At each end of a fibre cable, one body passes through a cabinet panel and joins a trunk to eight legs. Positions run from its leg-side end.

- Panel: 16.2 mm hole, sheet 1 to 2 mm; clamped by an M16 × 1.5 lock nut, 7 mm long, whose last 2.5 mm is unthreaded.
- Legs: eight, 2 mm, on a 6.8 mm circle, jackets ending at 6. A disc 11.5 mm across and 3 thick carries them, flush with the end.
- Trunk: 6 mm, sheath ending at 26. Yarns and fibres between the jackets are set in poured epoxy.
- Seal: 10 mm outside, 6.2 bore, from 29 to 34.5; slides in freely, then is squeezed by a fifth at its outer end.
- Rear nut: M16 × 1.5 from 17 to 26.5; shoulder at 29, 12.9 to 14.5 mm across; then a cone narrowing from 12.8 mm at 33 to 10.3 at 35.5.
- Trunk pull: 100 N. Indoors, -10 to +60 °C.
- 40,000 a year.

The resin has to carry 100 N into this body, so the body locks it by shape. A 6.6 mm waist from 22 to 24 stands between two wider rooms and holds the resin both ways: 100 N over its 34 mm² is 2.9 MPa. Four ribs, set between the legs, stop it turning.

It is moulded in PA6 with a core from each end, and the cores meet at the waist. The threads are cut afterwards, with 2.25 mm plain run-outs beside the 22 mm hexagon collar. That leaves a plain 16 mm shank to centre the body in the panel.

Six fingers, 1.2 mm thick, surround the seal. They are moulded open, so seal and trunk slide in. The nut's cone then bends the tips in 0.75 mm for good, and they are drawn in that closed state. A 14 mm neck ends at 29 as the seat for the nut's shoulder. The insert's seat is 11.4 mm, a 0.1 mm press fit.

CAD program (FreeCAD, mm):

```python
"""Divider body."""

import FreeCAD as App
import Part
from FreeCAD import Vector
from math import cos, pi, radians, sin, tan

DRAFT = 0.6
THREAD_D = 16
GLAND_AF = 22
ROOT_D = 14
ENTRY_L = 8
COLLAR_L = 4.5
THREAD_END = 26
FINGER_Z, TIP_Z, FINGER_END, FINGER_D, TIP_D, FINGERS, FINGER_GAP = 29, 34.5, 35.5, 12.6, 11.8, 6, 1.3  # moulded open
CLOSE = 0.75
POCKET_D = 10.2
CHAMBER_D, WAIST_D, WAIST_Z, WAIST_END, HEAD_D = 10.6, 6.6, 22, 24, 9  # the waist holds the resin both ways
KEY_D, KEYS = 1.2, 4  # ribs keep the resin from turning
INSERT_D = 11.5
INSERT_L = 3
INSERT_GRIP = 0.1
LEGS = 8

ORIGIN, Z_AXIS = Vector(0, 0, 0), Vector(0, 0, 1)


def polygon_face(points):
    return Part.Face(Part.makePolygon(points + points[:1]))


def turned(*outline):
    """A solid of revolution about z, from (diameter, z) corners."""
    points = [Vector(d / 2, 0, z) for d, z in outline]
    return polygon_face(points).revolve(ORIGIN, Z_AXIS, 360)


def taper(length):
    """What a diameter gains by draft over that length."""
    return 2 * length * tan(radians(DRAFT))


def threaded_rod():
    """The thread's blank, chamfered at both ends, and the neck that carries the fingers."""
    chamfer = (THREAD_D - ROOT_D) / 2
    return turned(
        (0, 0),
        (ROOT_D, 0),
        (THREAD_D, chamfer),
        (THREAD_D, THREAD_END - chamfer),
        (ROOT_D, THREAD_END),
        (ROOT_D, FINGER_Z),
        (0, FINGER_Z),
    )


def hexagon(start, length, dome=0.7):
    """A spanner hexagon with its corners turned off."""
    face, corners, edge, end = GLAND_AF - 0.5, GLAND_AF + 2.5, 0.7, start + length
    radius = GLAND_AF / cos(pi / 6) / 2
    points = [Vector(radius * cos(k * pi / 3), radius * sin(k * pi / 3), start) for k in range(6)]
    prism = polygon_face(points).extrude(Vector(0, 0, length))
    return prism.common(
        turned((0, start), (face, start), (corners, start + edge), (corners, end - dome), (face + edge - dome, end), (0, end))
    )


def resin_chamber():
    """The room in which the fibres fan out, with its ribs, and the waist behind it."""
    length = WAIST_Z - INSERT_L
    chamber = turned((0, INSERT_L), (CHAMBER_D, INSERT_L), (CHAMBER_D - taper(length), WAIST_Z), (WAIST_D, WAIST_Z), (WAIST_D, WAIST_END), (0, WAIST_END))
    rib = Part.makeCone(KEY_D / 2, KEY_D / 2 + taper(length), length, Vector(CHAMBER_D / 2, 0, INSERT_L))
    for k in range(KEYS):
        chamber = chamber.cut(rib.rotated(ORIGIN, Z_AXIS, 180 / LEGS + 360 * k / KEYS))
    return chamber


def resin_head():
    """The room between waist and seal, in which the sheath ends."""
    return turned((0, WAIST_END), (HEAD_D - taper(FINGER_Z - WAIST_END), WAIST_END), (HEAD_D, FINGER_Z), (0, FINGER_Z))


def insert_seat():
    return Part.makeCylinder((INSERT_D - INSERT_GRIP) / 2, INSERT_L)


def bent(d, z, close):
    """A corner of the fingers' outline when their tips are bent in by close."""
    return d - 2 * close * (z - FINGER_Z) / (FINGER_END - FINGER_Z), z


def fingers(close):
    length = FINGER_END - FINGER_Z
    outline = (POCKET_D, FINGER_Z), (FINGER_D, FINGER_Z), (FINGER_D, TIP_Z), (TIP_D, FINGER_END), (POCKET_D + taper(length), FINGER_END)
    tip_gap = FINGER_GAP + taper(length) - 2 * pi * close / FINGERS
    ring = turned(*[bent(d, z, close) for d, z in outline])
    gap = polygon_face([
        Vector(FINGER_GAP / 2, -FINGER_D, FINGER_Z),
        Vector(tip_gap / 2, -FINGER_D, FINGER_END),
        Vector(-tip_gap / 2, -FINGER_D, FINGER_END),
        Vector(-FINGER_GAP / 2, -FINGER_D, FINGER_Z),
    ]).extrude(Vector(0, 2 * FINGER_D, 0))
    for k in range(FINGERS // 2):
        ring = ring.cut(gap.rotated(ORIGIN, Z_AXIS, 360 * k / FINGERS))
    return ring


result = (
    threaded_rod()
    .fuse(hexagon(ENTRY_L, COLLAR_L))
    .fuse(fingers(CLOSE))
    .cut(insert_seat())
    .cut(resin_chamber())
    .cut(resin_head())
    .removeSplitter()
)
Part.show(result)
```
